A drone's elevator is worked by a 1.8 mm steel rod outside the fuselage, 387 mm between its ball joints. Pushed with 12.5 N by a stalled servo, it would buckle, so it needs support 125 mm behind the servo end. There the rod's axis is 14.7 mm from the side wall of 0.6 mm plywood, to which the support is glued. Going aft, it leaves the wall by 2.8 degrees in plan and rises by half a degree. The rod slides 8 mm each way and meanwhile shifts about 0.5 mm in height. Its ends carry M2 threads, and get their ball joints after the rod is in place. Sun and dust reach it. The batch is 20 a year.

Unsupported, the wire buckles at about 6.6 N. Held at this point, its longer part is some 247 mm, which as a plain pinned strut stands 16 N; the wire runs on through the sleeve, and its shorter part stiffens the longer one, which adds to that.

The guide combines two odd angles in a small piece, so I print it. ASA stands the sun. It is built on its foot, with supports under the sleeve.

The sleeve is 30 mm long with walls of 2 mm, and lies in line with the rod, so that it doesn't bind. Its 3.4 mm bore leaves 0.8 mm round the wire, enough for the 0.5 mm shift. It is closed all round, because an open hook could let the rod bow out; the bare threaded end passes through first.

A foot of 18 x 14 mm spreads the load on the thin wall, joined by a post of 7 x 5 mm.

The model, in CadQuery:

```python
"""Rod guide. Its foot lies on z = 0, the wall's outer face; x points forward and y up. The rod runs nearly along x, and is threaded through the closed sleeve before it gets its ends."""

import math
import cadquery as cq

LEAF_T = 0.6
HORN_R = 24
HORN_T = 2
ELEVATOR_HORN_X = 47.5
ARM_R = 24
ARM_TOP = 17.5
BALL_H = 7
ELEVATOR_SERVO = (18.5, -490, -46)  # it lies on its side and goes in from the right
GUIDE_Y, GUIDE_L, GUIDE_BORE, GUIDE_WALL = -615, 30, 3.4, 2
HALF_WIDTH = 42
SHOULDER_Y = 103
WAIST_Y = -215
NOSE_TAPER, TAIL_TAPER = 4.5, 2.3  # degrees a side
TAIL_T = 5
ELEVATOR_Y = -877


def tan(degrees):
    return math.tan(math.radians(degrees))


def half_width(y):
    return HALF_WIDTH - max(y - SHOULDER_Y, 0) * tan(NOSE_TAPER) - max(WAIST_Y - y, 0) * tan(TAIL_TAPER)


ELEVATOR_AXIS = cq.Vector(0, ELEVATOR_Y, TAIL_T + LEAF_T / 2)
HORN_REACH = (HORN_T + BALL_H) / 2  # from the middle of a horn to that of its ball
HORN_BALL = ELEVATOR_AXIS + cq.Vector(ELEVATOR_HORN_X - HORN_REACH, 0, -HORN_R)
ARM_BALL = cq.Vector(*ELEVATOR_SERVO) + cq.Vector(ARM_TOP + BALL_H / 2, 0, ARM_R)
ROD_WAY = (HORN_BALL - ARM_BALL).normalized()
GUIDE_EYE = ARM_BALL + ROD_WAY * (ELEVATOR_SERVO[1] - GUIDE_Y)
GUIDE_OFFSET = round(GUIDE_EYE.x - half_width(GUIDE_Y), 1)
GUIDE = cq.Plane((half_width(GUIDE_Y), GUIDE_Y, GUIDE_EYE.z), (tan(TAIL_TAPER), 1, 0), (1, -tan(TAIL_TAPER), 0))
GUIDE_WAY = cq.Vector(*(ROD_WAY.dot(axis) for axis in (GUIDE.xDir, GUIDE.yDir, GUIDE.zDir)))  # the sleeve lies in line with the rod
GUIDE_TURN = [round(math.degrees(math.atan(slope / GUIDE_WAY.x)), 1) for slope in (GUIDE_WAY.y, -GUIDE_WAY.z)]


def sleeve_cylinder(radius):
    return (
        cq.Workplane("YZ")
        .circle(radius)
        .extrude(GUIDE_L / 2, both=True)
        .rotate((0, 0, 0), (0, 1, 0), GUIDE_TURN[1])
        .rotate((0, 0, 0), (0, 0, 1), GUIDE_TURN[0])
        .translate((0, 0, GUIDE_OFFSET))
    )


guide = (
    cq.Workplane("XY")
    .box(18, 14, 1.2, centered=(True, True, False))
    .edges("|Z")
    .fillet(3)
    .union(cq.Workplane("XY").box(7, 5, GUIDE_OFFSET, centered=(True, True, False)))
    .union(sleeve_cylinder(GUIDE_BORE / 2 + GUIDE_WALL))
    .cut(sleeve_cylinder(GUIDE_BORE / 2))
)

result = guide
```
